The base is the open tray that carries a water-driven pool cleaner. Datum: pool floor under the vacuum tube; x left, y rear, z up, mm.
- Vacuum tube: 61.2 outside, foot at z 50; inlet bore 57.15.
- Frame, underside z 84: 4.2 screws at (-33,-84), (-36,151), (56,103); gear-cover screw (43,-48). Two collars under it, 8.9 wide inside and 3 deep, cup the posts at (-33,-84) and (56,103) and place it.
- Nozzle boxes from z 34, entering the throat 26 wide behind and 16 in front; ears at z 47.6, screws (-27,77), (29,50), (-14.5,-43).
- Weight, 0.41 kg: foot 38 x 20 at (-36.6,94,36.5), bored 10 x 31 from below for its screw's support.
- Hubs, up to 27 across, z 92.5: right y -81 and 114, left y 39. Tyres begin at x ±83.
- Top cover above z 92.5.
- Rear fittings, y 172: 16.6 ball centred y 165.2, z 154; 12.4 tail pipe, z 114, 10.2 boss to x 13; 3.5 screws (±15,158), (0,137), (0,126).
- 50 N lift; sun, chlorine; 40,000 yearly.

One moulding has to place everything from the inlet to the rear fittings, so I make it in ASA, which takes sun and chlorine. It parts at the rim, z 92.5, where the cover meets it. A slide forms the rear face of the tower.

Walls are about 2.4 to 3 mm, except in the tower, where draft thins them toward the top: the sides from 3 to 1.5 mm, the rear wall from 2.7 to 2 mm. The tray's sides stand at x ±74, 9 mm inside the tyres. The nose is skewed because the right front wheel leads. The floor lies 11 mm up and opens in a bell mouth toward the inlet, to keep the suction close to the pool floor.

Screws go into 8.6 mm posts that rise from the floor. The tall ones are cored from below, so that they don't sink. The weight drops over such a post and rests on ribs. Half-round notches of 30 mm let the hubs in from above. The tail pipe's hole has a slot to one side, through which its boss passes. Four slots in the lowest part of the floor drain the tray when it is lifted out.

The model, in CadQuery:

```python
"""Base."""

import math
import cadquery as cq

WALL = 2.4
DRAFT = 1.0
CORE_DRAFT = 0.6
PLAY = 0.1
TYRE_D = 185
AXLE_Z = TYRE_D / 2
CROSS_Y = 39
FRONT_SPAN, REAR_SPAN = 120, 75
FRONT_Y, REAR_Y = CROSS_Y - FRONT_SPAN, CROSS_Y + REAR_SPAN
HALF_W, FLOOR_Z = 74, 11
NOSE_RIGHT_Y, NOSE_LEFT_Y, BACK_RIGHT_Y, BACK_LEFT_Y = -134, -54, 161, 123
TOWER_HALF, TOWER_Y, TOWER_FRONT_Y, TOWER_TOP = 24.4, 172, 149, 171
TOWER_WALL = 2.7
BELLY_RIGHT = [(NOSE_RIGHT_Y + 2, 66, 25), (-60, FLOOR_Z, 25)]
BELLY_LEFT = [(NOSE_LEFT_Y + 2, 48, 30), (-18, FLOOR_Z, 25)]
EDGE_R, HEEL_RISE = 6, 0.62
BELLY_REAR = [(52, FLOOR_Z, 10), (66, 29, 6), (102, 31, 20)]
KEEL = [(44, FLOOR_Z + 1), (100, 14, 30), (138, 22, 20), (TOWER_Y - 0.6, 62, 14)]
INLET_D = 57.15
THROAT_D, THROAT_TOP = 66.4, 62
DRAINS = [(-58, -28), (-58, 28), (56, 4), (56, 34)]  # in the lowest part of the floor
WEIGHT_W = 38
WEIGHT_H = 35
WEIGHT_FOOT = 20
WEIGHT_AT, WEIGHT_Z = (-36.6, 94), 36.5
WEIGHT_POST = WEIGHT_H - 4.2
FRAME_Z = 84
FRAME_SCREWS, POST_D = [(-33, -84), (-36, 151), (56, 103)], 8.6
HOOD_FRONT_SCREW = (43, -48)
BIG_PILOT = 3.3
SMALL_HOLE = 4
MANIFOLD_Z = 34
LID_Z = 47.6
SEAT_Z = LID_Z + WALL
TONGUE_HALF, FRONT_JET_HALF = 13, 8
MANIFOLD_SCREWS, FRONT_JET_SCREW = [(-27, 77), (29, 50)], (-14.5, -43)
THRUST_Z, TAIL_Z = 154, 114
BALL_R, BALL_HOLE_D, BALL_Y = 8.3, 18, 165.2
RETAINER_SCREWS, TAIL_SCREW = [(-15, 158), (15, 158), (0, 137)], (0, 126)
CONNECTOR_D = 12.4
THROTTLE_X = 13
THROTTLE_BOSS_D = 10.2
MAST_WALL = 2
FIN_PLAN = [(8, -72), (27, -54), (38, -28), (42, 8), (40.5, 47), (34, 97), (30, 138), (28.6, 180)]


def slope(depth, angle=DRAFT):
    return depth * math.tan(math.radians(angle))


def bent(points, radii):
    """Lines from point to point, with an arc at each corner that has a radius."""
    turns = []
    for k, (point, radius) in enumerate(zip(points, radii)):
        if not radius:
            turns.append((point, None, point))
            continue
        back, on = (points[k - 1] - point).normalized(), (points[(k + 1) % len(points)] - point).normalized()
        half = back.getAngle(on) / 2
        reach = radius / math.tan(half)
        middle = point + (back + on).normalized() * (radius * (1 / math.sin(half) - 1))
        turns.append((point + back * reach, middle, point + on * reach))
    edges = []
    for k, (start, middle, end) in enumerate(turns):
        if middle is not None:
            edges.append(cq.Edge.makeThreePointArc(start, middle, end))
        edges.append(cq.Edge.makeLine(end, turns[(k + 1) % len(turns)][0]))
    return cq.Wire.assembleEdges(edges)


def outline(corners, plane=cq.Plane.XY()):
    """A flat face through corners (u, v) or (u, v, radius)."""
    points = [plane.toWorldCoords((c[0], c[1])) for c in corners]
    return cq.Face.makeFromWires(bent(points, [c[2] if len(c) > 2 else 0 for c in corners]))


def inset(corners, by):
    """The corners of an outline whose sides have moved inward."""
    points = [cq.Vector(c[0], c[1], 0) for c in corners]
    hand = math.copysign(1, sum(a.cross(b).z for a, b in zip(points, points[1:] + points[:1])))
    moved = []
    for k, corner in enumerate(corners):
        come, go = (points[k] - points[k - 1]).normalized(), (points[(k + 1) % len(points)] - points[k]).normalized()
        point = points[k] + cq.Vector(0, 0, hand).cross(come + go) * (by / (1 + come.dot(go)))
        radius = [max(r - by * math.copysign(1, hand * come.cross(go).z), 0.4) for r in corner[2:]]
        moved.append((point.x, point.y, *radius))
    return moved


def rectangle(u0, v0, u1, v1, *radius):
    return [(u0, v0, *radius), (u1, v0, *radius), (u1, v1, *radius), (u0, v1, *radius)]


def level(z):
    return cq.Plane.XY(origin=(0, 0, z))


def between(first, second):
    return cq.Solid.makeLoft([first.outerWire(), second.outerWire()], True)


def drafted(corners, start, end, angle=DRAFT):
    """A prism that has the given outline at start and narrows toward end."""
    return between(outline(corners, level(start)), outline(inset(corners, slope(abs(end - start), angle)), level(end)))


def prism(corners, start, end, plane=cq.Plane.XY()):
    foot = cq.Plane(plane.origin + plane.zDir * start, plane.xDir, plane.zDir)
    return cq.Solid.extrudeLinear(outline(corners, foot), plane.zDir * (end - start))


def rod(start, end, d, end_d=None):
    """A cylinder or cone from one point to another."""
    span = cq.Vector(end) - cq.Vector(start)
    way = span.normalized()
    seam = cq.Vector(0, 1, 0) if abs(way.y) < 0.9 else cq.Vector(0, 0, 1)
    place = cq.Location(cq.Plane(start, seam - way * seam.dot(way), way))
    if end_d in (None, d):
        return cq.Solid.makeCylinder(d / 2, span.Length).moved(place)
    return cq.Solid.makeCone(d / 2, end_d / 2, span.Length).moved(place)


def pilot(mouth, end, d):
    """A cored hole for a tapping screw: d a third of the way in, and drafted."""
    taper = 2 * slope(math.dist(mouth, end), 0.52)
    return rod(mouth, end, d + taper / 3, d - 2 * taper / 3)


def turned(profile, origin=(0, 0, 0), way=(0, 0, 1)):
    """A solid of revolution from (radius, height) corners."""
    origin, way = cq.Vector(origin), cq.Vector(way).normalized()
    seam = cq.Vector(0, 1, 0) if abs(way.y) < 0.9 else cq.Vector(0, 0, 1)
    seam = (seam - way * seam.dot(way)).normalized()
    return cq.Solid.revolve(outline(profile, cq.Plane(origin, seam, seam.cross(way))), 360.0, origin, origin + way)


def nose_y(x):
    return NOSE_RIGHT_Y + (NOSE_LEFT_Y - NOSE_RIGHT_Y) * (x + HALF_W) / (2 * HALF_W)


def back_y(x):
    """The rear wall: square on the right, slanted on the left."""
    return BACK_RIGHT_Y - (BACK_RIGHT_Y - BACK_LEFT_Y) * (x + math.hypot(x, 6)) / (2 * HALF_W)


def stations(wall):
    """Where base and cover take their sections: x, and how far the outline is drawn in there to round the sides."""
    radius = EDGE_R - wall
    ends = [(HALF_W - EDGE_R + radius * math.sin(t), radius * (1 - math.cos(t))) for t in map(math.radians, (0, 20, 40, 60, 80))]
    half = [(x, 0) for x in (9, 18, 27, 36, 45, 53, 59.5, 63.5, 66)] + ends
    return [(x, 1.1 * wall + drawn) for x, drawn in [(-x, d) for x, d in half[::-1]] + [(0, 0)] + half]


def leaning(x, lean):
    """The plane of a section: as it rises it leans in toward the middle, or outward if lean is negative, the more the further out it stands."""
    return cq.Plane((x, 0, AXLE_Z), (0, 1, 0), (1, 0, slope(x / HALF_W, lean)))


def hull(wall):
    """The tray and its keel: the outside, or with a wall the room inside."""
    top, sections = AXLE_Z + 12, []
    for x, drawn in stations(wall):
        share, back = (x + HALF_W) / (2 * HALF_W), back_y(x)
        front = [tuple(a + (b - a) * part for a, b in zip(right, left)) for right, left, part in zip(BELLY_RIGHT, BELLY_LEFT, (share, share * share))]
        heel = (back - 1.6, BELLY_REAR[-1][1] + (back - BELLY_REAR[-1][0]) * HEEL_RISE, 11)
        corners = inset([(nose_y(x) - 0.4, top), *front, *BELLY_REAR, heel, (back + 0.5, top)], drawn)
        sections.append(outline([(y, z - AXLE_Z, *r) for y, z, *r in corners], leaning(x, -DRAFT)).outerWire())
    corners = inset([(KEEL[0][0], top), *KEEL, (TOWER_Y, AXLE_Z), (TOWER_Y, top + 1)], wall * TOWER_WALL / WALL)
    plan = rectangle(-TOWER_HALF + wall * 1.25, 0, TOWER_HALF - wall * 1.25, 200)
    sides = cq.Workplane(obj=drafted(plan, AXLE_Z, 0)).union(prism(plan, AXLE_Z, 120))
    keel = cq.Workplane(obj=prism(corners, -40, 40, cq.Plane.YZ())).intersect(sides)
    return cq.Workplane(obj=cq.Solid.makeLoft(sections)).union(keel)


def tower_face(z):
    """The inner face of the tower's rear wall, which leans back for draft."""
    return TOWER_Y - TOWER_WALL + slope(z - AXLE_Z, 0.5)


def posts():
    """The base's screw posts: place and height."""
    return [(p, FRAME_Z) for p in (*FRAME_SCREWS, HOOD_FRONT_SCREW)] + [(p, LID_Z) for p in (*MANIFOLD_SCREWS, FRONT_JET_SCREW)] + [(WEIGHT_AT, WEIGHT_Z + WEIGHT_POST)]


def underside(body, x, y):
    line = cq.Edge.makeLine(cq.Vector(x, y, 0), cq.Vector(x, y, AXLE_Z))
    return line.intersect(body.val()).BoundingBox().zmin


def tower_holes():
    """The seat of the thrust jet's ball, holes for four screws, and a keyhole that the tail connector passes with its throttle boss."""
    face = tower_face(THRUST_Z)
    edge = math.sqrt(BALL_R**2 - (face - BALL_Y) ** 2) + 0.03
    seat = [(0, TOWER_Y - 4), (edge, TOWER_Y - 4), (edge, face + 0.8), (BALL_HOLE_D / 2, TOWER_Y), (BALL_HOLE_D / 2, TOWER_Y + 1), (0, TOWER_Y + 1)]
    holes = [(0, TAIL_Z, CONNECTOR_D + 0.3), *[(x, z, SMALL_HOLE) for x, z in (*RETAINER_SCREWS, TAIL_SCREW)]]
    half = THROTTLE_BOSS_D / 2 + 0.2
    slot = prism(rectangle(0, TAIL_Z - half, THROTTLE_X + 0.4, TAIL_Z + half, 1), 4 - TOWER_Y, -1 - TOWER_Y, cq.Plane.XZ())
    return [turned(seat, (0, 0, THRUST_Z), (0, 1, 0)), slot, *[rod((x, TOWER_Y - 4, z), (x, TOWER_Y + 1, z), d) for x, z, d in holes]]


def jet_slots():
    """Where the venturi jets reach into the throat."""
    return [drafted(rectangle(-half - PLAY, way * 20, half + PLAY, way * 37), MANIFOLD_Z - PLAY, THROAT_TOP + 1, -3 * DRAFT) for half, way in ((TONGUE_HALF, 1), (FRONT_JET_HALF, -1))]


def hub_notches():
    """Where the three wheel hubs pass between base and cover."""
    return [rod((side * (HALF_W - 3.8), y, AXLE_Z), (side * (HALF_W + 1), y, AXLE_Z), 30) for side, y in ((-1, FRONT_Y), (-1, REAR_Y), (1, CROSS_Y))]


def mast_r(z):
    """The vacuum tube's outer radius: it widens upward from the inlet."""
    return INLET_D / 2 + MAST_WALL + slope(z - SEAT_Z, CORE_DRAFT)


rise = TOWER_TOP - AXLE_Z
lean, room = slope(rise, 0.55), TOWER_HALF - WALL * 1.25

# throat, screw posts and the feet of the tower's sides
inside = cq.Workplane(obj=turned([(0, 0), (47, 0), (47, FLOOR_Z + WALL), (34.3, FLOOR_Z + WALL + 1, 9), (THROAT_D / 2 + 0.5, MANIFOLD_Z), (THROAT_D / 2, THROAT_TOP), (0, THROAT_TOP)]))
for (x, y), top in posts():
    inside = inside.union(rod((x, y, top), (x, y, 0), POST_D, POST_D + 2 * slope(top, 0.9)))
for side in (-1, 1):
    inside = inside.union(drafted(rectangle(side * room, TOWER_FRONT_Y, side * TOWER_HALF, TOWER_Y), AXLE_Z, 30, -DRAFT))
# seat of the weight
x, y = WEIGHT_AT
floor, cheek = BELLY_REAR[-1][1], x - WEIGHT_W / 2 - 1.2
for rib in (x - 13, x + 9):
    inside = inside.union(drafted(rectangle(rib - 0.9, y - WEIGHT_FOOT / 2, rib + 0.9, y + WEIGHT_FOOT / 2), floor, WEIGHT_Z))
inside = inside.union(drafted(rectangle(cheek - 1, y - WEIGHT_FOOT / 2, cheek + 1, y + 22), floor, WEIGHT_Z + 12, 0.6))

body = hull(0)
above = cq.Workplane("XY", origin=(0, 0, AXLE_Z)).box(400, 600, 100, centered=(True, True, False))
base = body.cut(above).cut(hull(WALL).cut(inside))

# tower, with a ledge for the cover
foot, head = level(AXLE_Z), level(TOWER_TOP)
outside = rectangle(-TOWER_HALF, TOWER_FRONT_Y, TOWER_HALF, TOWER_Y), rectangle(-TOWER_HALF + lean, TOWER_FRONT_Y + 2, TOWER_HALF - lean, TOWER_Y)
base = base.union(between(*map(outline, outside, (foot, head))))
hollow = rectangle(-room, 140, room, tower_face(AXLE_Z)), rectangle(-room - lean, 140, room + lean, tower_face(TOWER_TOP))
base = base.cut(between(*map(outline, hollow, (foot, head))))
for side in (-1, 1):
    ledge = rectangle(side * (TOWER_HALF - 1), TOWER_FRONT_Y - 1 if side > 0 else BACK_RIGHT_Y - 1, side * FIN_PLAN[-1][0], TOWER_Y - 1)
    base = base.union(prism(ledge, AXLE_Z - WALL, AXLE_Z))
for hole in tower_holes():
    base = base.cut(hole)

# bell mouth, inlet and socket of the vacuum tube
socket = mast_r(SEAT_Z) + PLAY
bell = [(42, 0), (42, FLOOR_Z), (31.7, FLOOR_Z + 1.6, 11), (31, LID_Z)]
inlet = [(INLET_D / 2, LID_Z), (INLET_D / 2, SEAT_Z)]
seat = [(socket, SEAT_Z), (socket + 0.16, THROAT_TOP - 0.6), (socket + 0.7, THROAT_TOP), (socket + 0.7, THROAT_TOP + 1)]
base = base.cut(turned([(0, 0), *bell, *inlet, *seat, (0, THROAT_TOP + 1)]))
for slot in jet_slots():
    base = base.cut(slot)
for (x, y), top in posts():
    base = base.cut(pilot((x, y, top + 1), (x, y, top - 15), BIG_PILOT))
    if top - 17 > underside(body, x, y) + 3:
        base = base.cut(rod((x, y, top - 17), (x, y, 0), 4.6, 4.6 + 2 * slope(top - 17, 0.9)))
for x, y in DRAINS:
    base = base.cut(drafted(rectangle(x - 2.5, y - 8, x + 2.5, y + 8, 2), FLOOR_Z + 2 * WALL, FLOOR_Z - 1, 0.6))
for notch in hub_notches():
    base = base.cut(notch)

result = base
```
